This part is the servo's backbone: it holds the drive and bolts to the aircraft. Heights run from the servo's underside, y from its middle toward the output.

- Covers with 0.8 mm walls meet it at 7.8, where they are 12.8 × 26.8 mm outside, and at 19.6, where they are 13 × 27 mm.
- Four 1.4 mm screws pass through on a 10 × 24 mm grid.
- Motor: y = -3.5, 12 mm round, 10 mm over flats, top at 17.4, with a 4.0 mm nose 0.7 high.
- Gear pin: y = 2.2, 1.5 mm foot. The lowest gear starts at 18.8.
- Output bush: y = 7.9, 3.0 mm, from 16.1 to 18.2, with a 4.0 × 0.3 mm flange on top.
- Position sensor: y = 7.9, 8.2 mm square with its corners cut off by 1.5 mm, from 12.8 to 16.0.
- Aircraft: mounting face at 17.8, two 2 mm screws 35.3 mm apart, with 4.7 mm flanges under their 3.0 mm heads.

The arm can pull 35 N at height 36.4. We need 30,000 a year, light and cheap.

At 30,000 a year and low mass, I mould it in PA6-GF30, cored from both ends with 0.5 degrees of draft.

A 1.1 mm deck at 17.4 to 18.5 parts the motor from the gears. The motor's nose centres in a 4.05 mm hole, and its flats stand between walls 10.2 mm apart, so it can't turn. The pin and bush set the gear centres, so their seats are cored small and reamed in one jig. A boss under the deck lengthens the bush's seat to 1.9 mm.

Four ribs, 8.1 mm apart, grip the 8.2 mm sensor without glue. Lips 0.6 mm high locate both covers.

The ears are 1.8 mm thick and as wide as the case. The worst pull is across the case: 35 N, 18.6 mm above the mounting face, twists each ear with 35 × 18.6 / 2 = 326 N mm. On 13 × 1.8 mm that is about 25 MPa in shear.

CAD program (FreeCAD, mm):

```python
"""Middle case."""

import math
import FreeCAD as App
import Part
from FreeCAD import Vector

WIDTH = 13.0
LENGTH = 27.0
LOW_SEAM, HIGH_SEAM = 7.8, 19.6
CORNER_R, DRAFT, SEAM_CHAMFER = 0.7, 0.5, 0.1
COVER_WALL = 0.8
GEAR_WALL = 1.3
TAB_SPAN, TAB_T, TAB_CORNER = 40.6, 1.8, 1.0
TAB_PITCH, TAB_HOLE, TAB_SLIT = 35.3, 3.8, 1.1
SCREW_PITCH = (10.0, 24.0)
COLUMN_R = 1.55
SCREW_HOLE = 1.6
BAY_W, BAY_L = 10.2, 24.2
DECK_UNDER, DECK_TOP = 17.4, 18.5
LIP_H, LIP_T, LIP_PLAY = 0.6, 0.65, 0.05
CRADLE_T, RIB_T, MOTOR_PLAY, NOSE_PLAY = 1.0, 1.0, 0.1, 0.05
LEAD_IN, ROOT_R = 0.15, 0.3
MODULE = 0.3
THIRD_WHEEL_TEETH = 30
EDGE_BREAK = 0.1
PIN_FOOT = (1.5, 1.05)
PIN_GRIP = 0.015
SECOND_PINION_TEETH = 8
CENTRES = MODULE * (SECOND_PINION_TEETH + THIRD_WHEEL_TEETH) / 2
OUTPUT_Y = 7.9
PIN_Y = OUTPUT_Y - CENTRES
MOTOR_Y = PIN_Y - CENTRES
SHAFT_FLANGE_T = 0.3
BUSH_D, BUSH_L, BUSH_FLANGE, BUSH_GRIP, BUSH_BOSS_D = 3.0, 2.1, (4.0, 0.3), 0.02, 5.8
BUSH_Z = DECK_TOP - SHAFT_FLANGE_T - BUSH_L
MOTOR_D = 12.0
MOTOR_NOSE = (4.0, 0.7)
POT_SIZE = 8.2
POT_H = 3.2
POT_TOP = 16.0
POT_PLAY = 0.05
POT_GRIP = 0.1
POT_RIB_PITCH = 3.6
UP = Vector(0, 0, 1)


def lean(z):
    """How far the case's wall stands in at height z."""
    return abs(z - HIGH_SEAM) * math.tan(math.radians(DRAFT))


def edges_at(shape, z):
    return [e for e in shape.Edges if all(abs(v.Z - z) < 0.01 for v in e.Vertexes)]


def at_corners(solid):
    """Copies of a round solid on the four screw axes, their seams turned outwards."""
    return [solid.rotated(Vector(0, 0, 0), UP, 0 if x > 0 else 180).translated(Vector(x * SCREW_PITCH[0] / 2, y * SCREW_PITCH[1] / 2, 0))
            for x in (-1, 1) for y in (-1, 1)]


def block(width, length, height, x, y, z):
    """A box centred on x, y that stands on z."""
    return Part.makeBox(width, length, height, Vector(x - width / 2, y - length / 2, z))


def polygon(points, z):
    points = [Vector(x, y, z) for x, y in points]
    return Part.makePolygon(points + points[:1])


def case_outline(z):
    x, y, r = WIDTH / 2 - lean(z), LENGTH / 2 - lean(z), CORNER_R - lean(z)
    centres = [(x - r, y - r), (r - x, y - r), (r - x, r - y), (x - r, r - y)]
    arcs = [Part.makeCircle(r, Vector(cx, cy, z), UP, 90 * i, 90 * i + 90) for i, (cx, cy) in enumerate(centres)]
    edges = []
    for arc, following in zip(arcs, arcs[1:] + arcs[:1]):
        start = arc.valueAt(arc.LastParameter)
        end = following.valueAt(following.FirstParameter)
        edges += [arc, Part.LineSegment(start, end).toShape()]
    return Part.Wire(edges)


def tab_outline(z):
    x, y = WIDTH / 2 - lean(z), TAB_SPAN / 2 - lean(z)
    c = TAB_CORNER - (2 - math.sqrt(2)) * lean(z)
    return polygon([(x, c - y), (x, y - c), (x - c, y), (c - x, y),
                    (-x, y - c), (-x, c - y), (c - x, -y), (x - c, -y)], z)


def lips(z, width, length, thickness):
    """Locating lips that fit between the screw columns, along both sides and the motor end."""
    side, end = (pitch - 2 * (COLUMN_R + LIP_PLAY) for pitch in reversed(SCREW_PITCH))
    return [block(thickness, side, LIP_H, (thickness - width) / 2, 0, z),
            block(thickness, side, LIP_H, (width - thickness) / 2, 0, z),
            block(end, thickness, LIP_H, 0, (thickness - length) / 2, z)]


def countersink(at, d, depth=LEAD_IN, way=1):
    """A 45 degree lead-in at the mouth of a hole; way: 1 if the mouth looks up."""
    return Part.makeCone(d / 2 + depth, d / 2, depth, Vector(*at), Vector(0, 0, -way))


DECK_SEATS = [(PIN_Y, DECK_UNDER, DECK_TOP, PIN_FOOT[0] - PIN_GRIP),
              (OUTPUT_Y, POT_TOP, BUSH_Z + BUSH_L - BUSH_FLANGE[1], BUSH_D - BUSH_GRIP)]

top_room = [size - 2 * (COVER_WALL + LIP_PLAY) for size in (WIDTH, LENGTH)]
low_room = [size - 2 * lean(LOW_SEAM) for size in top_room]
flare = lean(LOW_SEAM) - lean(DECK_UNDER)
bay, cradle_r = [size + 2 * flare for size in (BAY_W, BAY_L)], MOTOR_D / 2 + MOTOR_PLAY + flare
pocket, pot_z = POT_SIZE + 2 * POT_PLAY, POT_TOP - POT_H


def bay_block(low, high):
    """A drafted block as wide as the bay, from y = low to y = high at the low seam."""
    sections = []
    for z, inset in ((LOW_SEAM, 0), (DECK_UNDER, flare)):
        x, y0, y1 = bay[0] / 2 - inset, low + inset, high - inset
        sections.append(polygon([(-x, y0), (x, y0), (x, y1), (-x, y1)], z))
    return Part.makeLoft(sections, True, True)


tabs = Part.makeLoft([tab_outline(HIGH_SEAM), tab_outline(HIGH_SEAM - TAB_T)], True, True)
body = Part.makeLoft([case_outline(HIGH_SEAM), case_outline(LOW_SEAM)], True, True)
case = tabs.fuse(body).removeSplitter()
tab_holes = []
for way in (-1, 1):
    y = way * TAB_PITCH / 2
    tab_holes.append(Part.makeCylinder(TAB_HOLE / 2, TAB_T, Vector(0, y, HIGH_SEAM - TAB_T)))
    tab_holes.append(block(TAB_SLIT, TAB_HOLE, TAB_T, 0, y + way * TAB_HOLE / 2, HIGH_SEAM - TAB_T))
case = case.cut(tab_holes).removeSplitter()

# Motor cradle between an end bay and the potentiometer's bay
bay_h = DECK_UNDER - LOW_SEAM
motor_axis = Vector(0, MOTOR_Y, LOW_SEAM)
cradle = Part.makeCone(cradle_r, cradle_r - flare, bay_h, motor_axis)
cradle = cradle.common(bay_block(-bay[1] / 2, bay[1] / 2))
cradle_wall = Part.makeCone(cradle_r + CRADLE_T, cradle_r + CRADLE_T + flare, bay_h, motor_axis)
columns = at_corners(Part.makeCone(COLUMN_R, COLUMN_R + flare, bay_h, Vector(0, 0, LOW_SEAM)))
end_bay = bay_block(-bay[1] / 2, MOTOR_Y).cut([cradle_wall] + columns)
pot_bay = bay_block(OUTPUT_Y - pocket / 2 - flare, bay[1] / 2).cut([cradle_wall] + columns)
case = case.cut([end_bay, cradle, pot_bay]).removeSplitter()
case = case.makeFillet(ROOT_R, edges_at(case, DECK_UNDER))

# Boss of the bush, and four ribs that grip the potentiometer and give it a seat
ribs = [Part.makeCylinder(BUSH_BOSS_D / 2, DECK_UNDER - POT_TOP, Vector(0, OUTPUT_Y, POT_TOP))]
for y in (OUTPUT_Y - POT_RIB_PITCH / 2, OUTPUT_Y + POT_RIB_PITCH / 2):
    ribs.append(block(WIDTH - COVER_WALL, RIB_T, DECK_UNDER - POT_TOP, 0, y, POT_TOP))
    for way in (-1, 1):
        x = way * (POT_SIZE - POT_GRIP + GEAR_WALL) / 2
        ribs.append(block(GEAR_WALL, RIB_T, DECK_UNDER - pot_z, x, y, pot_z))
case = case.fuse(ribs).removeSplitter()
case = case.makeChamfer(ROOT_R, [e for e in edges_at(case, pot_z) if abs(e.CenterOfMass.x) < POT_SIZE / 2])

# Gear deck and locating lips
deck_w, deck_l = (size - 2 * LIP_T for size in top_room)
deck_h = HIGH_SEAM - DECK_TOP
deck = block(deck_w, deck_l + LIP_T + LIP_PLAY, deck_h, 0, (LIP_T + LIP_PLAY) / 2, DECK_TOP)
deck = deck.cut(at_corners(Part.makeCylinder(COLUMN_R, deck_h, Vector(0, 0, DECK_TOP))))
case = case.cut(deck)
case = case.fuse(lips(HIGH_SEAM, *top_room, LIP_T)).removeSplitter()
case = case.makeChamfer(LEAD_IN, edges_at(case, HIGH_SEAM + LIP_H))
case = case.fuse(lips(LOW_SEAM - LIP_H, *low_room, (low_room[0] - bay[0]) / 2)).removeSplitter()
case = case.makeChamfer(SEAM_CHAMFER, edges_at(case, LOW_SEAM - LIP_H))

for y, low, high, d in [(MOTOR_Y, DECK_UNDER, DECK_TOP, MOTOR_NOSE[0] + NOSE_PLAY), *DECK_SEATS]:
    case = case.cut(Part.makeCylinder(d / 2, high - low, Vector(0, y, low)))
flange_h = SHAFT_FLANGE_T + BUSH_FLANGE[1]
case = case.cut(Part.makeCylinder(BUSH_FLANGE[0] / 2 + EDGE_BREAK, flange_h, Vector(0, OUTPUT_Y, DECK_TOP - flange_h)))
case = case.cut(countersink((0, MOTOR_Y, DECK_UNDER), MOTOR_NOSE[0] + NOSE_PLAY, way=-1))
for y, _, high, d in DECK_SEATS:
    case = case.cut(countersink((0, y, high), d, EDGE_BREAK))
case = case.cut(at_corners(Part.makeCylinder(SCREW_HOLE / 2, HIGH_SEAM - LOW_SEAM, Vector(0, 0, LOW_SEAM))))

result = case
Part.show(result)
```
